The camera and lamp of a pipe crawler sit behind a window in its nose. One part holds them, and must keep water out of the hull if the window breaks. Depths are from the nose face.

- Nose bore: 15.5 mm to 5.5 deep, a cone down to 14.5 mm at 6.4, 14.5 mm to 11, then 13 mm through into the hull at 17.
- Window gasket: 13.1 × 15.3 mm, its rear face at 3.8.
- Lamp board: 13 mm diameter, 1 mm thick, rear face at 5.05. Two 0.9 mm wires leave it 4.6 mm either side of centre.
- Camera: cylinder 5.96 mm diameter, 20 mm long, front at 5.05, sealed in and held against turning.
- An M3 screw in the hull presses from above at 13.8 and must keep the picture level.
- No stray reflections.
- 300 a year.

Stepped bores call for a turned part. It is 6061-T6, anodised black so that lamp light is not thrown back at the lens.

The outside follows the nose: a 15.3 mm rim for the gasket, a 14.46 mm head, and a 12.96 mm tail. The head's end stops on the bore's step at 11 mm, which fixes the gasket's face at 3.8 mm.

A 2 mm wide groove in the head takes a 1.5 mm O-ring, squeezed 23%. This is the barrier if the glass breaks. The camera is sealed into a 6 mm bore, and the two 1.5 mm wire holes leave room for potting.

The hull's screw lands on a flat milled 1 mm deep across the top of the tail. It stops the housing turning and holds it in. An M3 thread from below locks the camera, so its picture can be levelled before sealing.

The part in CadQuery (millimetres):

```python
"""Camera housing. z = 0 lies in the hull's nose and the housing runs down -z; +y is up. The window's gasket lies on its rim."""

import cadquery as cq

LEAD = 0.3  # lead-in chamfers and broken edges
GROOVE_DEPTH = 1.15
BEZEL_D = 16
BEZEL_PITCH = 0.5
GLASS_T, GLASS_PLAY, LAMP_GAP = 3, 0.2, 1.05  # the window's thickness, its play in the nose bore, and the gap from it to the lamp board
GASKET_SET = 0.8
WINDOW_SEAT_D = BEZEL_D - BEZEL_PITCH
GLASS_D, CAMERA_FACE = WINDOW_SEAT_D - GLASS_PLAY, GLASS_T + GASKET_SET
CAMERA_D, CAMERA_PLAY, CAMERA_TAIL_D = 14.5, 0.04, 13
CAMERA_RIM_L, CAMERA_HEAD_L, CAMERA_L = 5.3, 11, 17.5  # rim, head and tail end so far behind the nose
RING_D = 13
RING_T = 1
RING_PLAY = 0.1
RING_FLOOR = GLASS_T + LAMP_GAP + RING_T
CAMERA_GROOVE_AT, CAMERA_GROOVE_W = 7.3, 2
CAMERA_LOCK_AT, CAMERA_FLAT_L, CAMERA_FLAT_DEPTH = 13.8, 4, 1  # both M3 screws' distance behind the nose; length and depth of the flat
SENSOR_D = 6
LAMP_WIRE_R = 4.6
LAMP_WIRE_HOLE = 1.5

nose = cq.Workplane("XY")
face = cq.Workplane("XY", origin=(0, 0, -CAMERA_FACE))

housing = (
    face.circle(GLASS_D / 2)
    .extrude(-(CAMERA_RIM_L - CAMERA_FACE))
    .copyWorkplane(face)
    .circle((CAMERA_D - CAMERA_PLAY) / 2)
    .extrude(-(CAMERA_HEAD_L - CAMERA_FACE))
    .faces("<Z")
    .edges()
    .chamfer(LEAD)
    .copyWorkplane(face)
    .circle((CAMERA_TAIL_D - CAMERA_PLAY) / 2)
    .extrude(-(CAMERA_L - CAMERA_FACE))
    .faces("<Z")
    .edges()
    .chamfer(LEAD)
)

groove = (
    cq.Workplane("XY", origin=(0, 0, -CAMERA_GROOVE_AT))
    .circle(CAMERA_D)
    .circle(CAMERA_D / 2 - GROOVE_DEPTH)
    .extrude(-CAMERA_GROOVE_W)
)
housing = (
    housing.cut(groove)
    .copyWorkplane(nose)
    .circle((RING_D + RING_PLAY) / 2)
    .cutBlind(-RING_FLOOR)
    .copyWorkplane(nose)
    .circle(SENSOR_D / 2)
    .cutBlind(-CAMERA_L)
    .copyWorkplane(nose)
    .pushPoints([(LAMP_WIRE_R, 0), (-LAMP_WIRE_R, 0)])
    .circle(LAMP_WIRE_HOLE / 2)
    .cutBlind(-CAMERA_L)
)

# the set screw on this flat keeps the view level
flat = cq.Workplane("XY", origin=(0, CAMERA_TAIL_D / 2, -CAMERA_LOCK_AT)).box(
    CAMERA_TAIL_D, 2 * CAMERA_FLAT_DEPTH, CAMERA_FLAT_L
)
# M3, locks the module
lock = (
    cq.Workplane("XZ", origin=(0, -CAMERA_TAIL_D / 2, -CAMERA_LOCK_AT))
    .circle(3 / 2)
    .extrude(-CAMERA_TAIL_D / 2)
)

result = housing.cut(flat).cut(lock)
```
